- Job: one of a pair of side members in the cage of a pipe carrier. It joins two end plates, holds the fixed root of a leg and guides a moving one.
- Datum: x from the rail's tail end; r from the core's axis.
- Ends stand in pockets 2 mm deep, whose floors are 409 mm apart. The plates reach r = 148.
- Fixed root: 10 mm pin at x = 371, r = 125.
- Moving root: 10 mm pin at r = 125, from x = 115 to 221.9. The rail must stop it at both ends.
- Two M5 × 0.5 end sensors must notice the 20 mm thick slider, centred on the moving pin, 2 mm before each stop. Their leads run along the rail.
- With the leg folded, a nut 15 mm across corners lies against the outer edge at x = 243, r = 147.6.
- Pull: up to 3.75 kN between fixed root and tail plate. That plate dishes and lifts off the rail's inner side.
- Damp, 90 °C; 480 a year.

The rail is a flat tension member, so 40 × 8 mm bar of 6061 is sawn to length, and ends and slots are milled in one set-up.

The guide slot is 11.2 mm high for the 10 mm pin. Its rounded ends are the hard stops, which saves separate stop pieces. A scallop 7 mm deep in the outer edge clears the folded leg's nut by about 1 mm.

Pairs of 12 mm slots lighten both ends. They leave 16 × 8 mm of section: 3,750 / 128 = 29 MPa of direct tension, far below the alloy's yield.

Each end has two M4 threads at r = 111 and 120, on the inner side, where the dishing plate would lift away. A 4 mm dowel hole at r = 138 fixes the position. The sensor threads stand 8 mm beyond the moving pin's end positions, so the slider's edge reaches them 2 mm early. Two M3 holes take clips for the leads.

The part in CadQuery (millimetres):

```python
"""Rail. The ends of the guide slot are the slider's hard stops.

x = 0 lies 262 mm from the rail's tail end; y is r, from the core's axis.
"""

import cadquery as cq
from math import cos, radians

PITCH = {3: 0.5, 4: 0.7, 5: 0.8, 6: 1, 8: 1.25}
LEAD_IN = 0.5
SEAT_DEPTH = 2
ROOT_RADIUS = 125
ROOT_ARM = 130
LEG_ANGLE = 33
FOLDED, SPREAD = 10, 55
ROOT_X = ROOT_ARM * cos(radians(LEG_ANGLE))
SLIDER_FOLDED, SLIDER_SPREAD = (ROOT_X - 2 * ROOT_ARM * cos(radians(a)) for a in (FOLDED, SPREAD))
PIN = 10
TAIL_FACE, NOSE_FACE = -260, 145  # the inner faces of the end plates
RAIL_THICK = 8
RAIL_INNER = 106
RAIL_HEIGHT = 40
RAIL_START, RAIL_END = TAIL_FACE - SEAT_DEPTH, NOSE_FACE + SEAT_DEPTH
RAIL_SCREWS = (111, 120)  # both on the inner side, which the tail plate lifts when it dishes under the thrust
SCREW, SCREW_DEPTH = 4, 14
DOWEL, DOWEL_FIT, DOWEL_RADIUS, DOWEL_DEPTH = 4, 0.03, 138, 8  # tight in the plates, free in the rails
RAIL_SLOT, RAIL_SLOT_ROWS, RAIL_SLOT_SPANS = 12, (116.5, 135.5), ((-234, -172), (6, 90))
GUIDE_SLOT = PIN + 1.2
NUT_RELIEF, NUT_RELIEF_DEPTH = 12, 7  # for the crossing's nut when folded
SWITCH_RADIUS = 112.5
SWITCH_THREAD = 5
SWITCH_PLACES = (SLIDER_FOLDED - 8, SLIDER_SPREAD + 8)  # they trip 2 before the stops
CLIP_PLACES = (-95, -12)
CLIP_RADIUS = 111


rail = (
    cq.Workplane("XY", origin=(RAIL_START, RAIL_INNER, 0))
    .box(RAIL_END - RAIL_START, RAIL_HEIGHT, RAIL_THICK, centered=False)
    .faces(">Z")
    .workplane(origin=(0, 0, 0))
    .pushPoints([((SLIDER_FOLDED + SLIDER_SPREAD) / 2, ROOT_RADIUS)])
    .slot2D(SLIDER_SPREAD - SLIDER_FOLDED + PIN, GUIDE_SLOT)
    .cutBlind(-RAIL_THICK)
    .pushPoints([((ROOT_X + SLIDER_FOLDED) / 2, RAIL_INNER + RAIL_HEIGHT - NUT_RELIEF_DEPTH + NUT_RELIEF)])
    .circle(NUT_RELIEF)
    .cutBlind(-RAIL_THICK)
)

for start, end in RAIL_SLOT_SPANS:
    rail = (
        rail.pushPoints([((start + end) / 2, row) for row in RAIL_SLOT_ROWS])
        .slot2D(end - start + RAIL_SLOT, RAIL_SLOT)
        .cutBlind(-RAIL_THICK)
    )

rail = (
    rail.pushPoints([(x, CLIP_RADIUS) for x in CLIP_PLACES])
    .hole(3)
    .pushPoints([(x, SWITCH_RADIUS) for x in SWITCH_PLACES])
    .hole(SWITCH_THREAD)
    .faces("<Z")
    .workplane(origin=(ROOT_X, ROOT_RADIUS, 0))
    .cskHole(PIN, PIN + 2 * LEAD_IN, 90)
)

for x, way in ((RAIL_START, -1), (RAIL_END, 1)):
    end_plane = cq.Plane(origin=(x, 0, RAIL_THICK / 2), xDir=(0, 1, 0), normal=(way, 0, 0))
    rail = (
        rail.copyWorkplane(cq.Workplane(end_plane))
        .pushPoints([(r, 0) for r in RAIL_SCREWS])
        .cboreHole(SCREW - PITCH[SCREW], SCREW, SCREW_DEPTH, SCREW_DEPTH + 3 * PITCH[SCREW])
        .pushPoints([(DOWEL_RADIUS, 0)])
        .cskHole(DOWEL + DOWEL_FIT, DOWEL + DOWEL_FIT + 2 * LEAD_IN, 90, DOWEL_DEPTH)
    )

result = rail
```
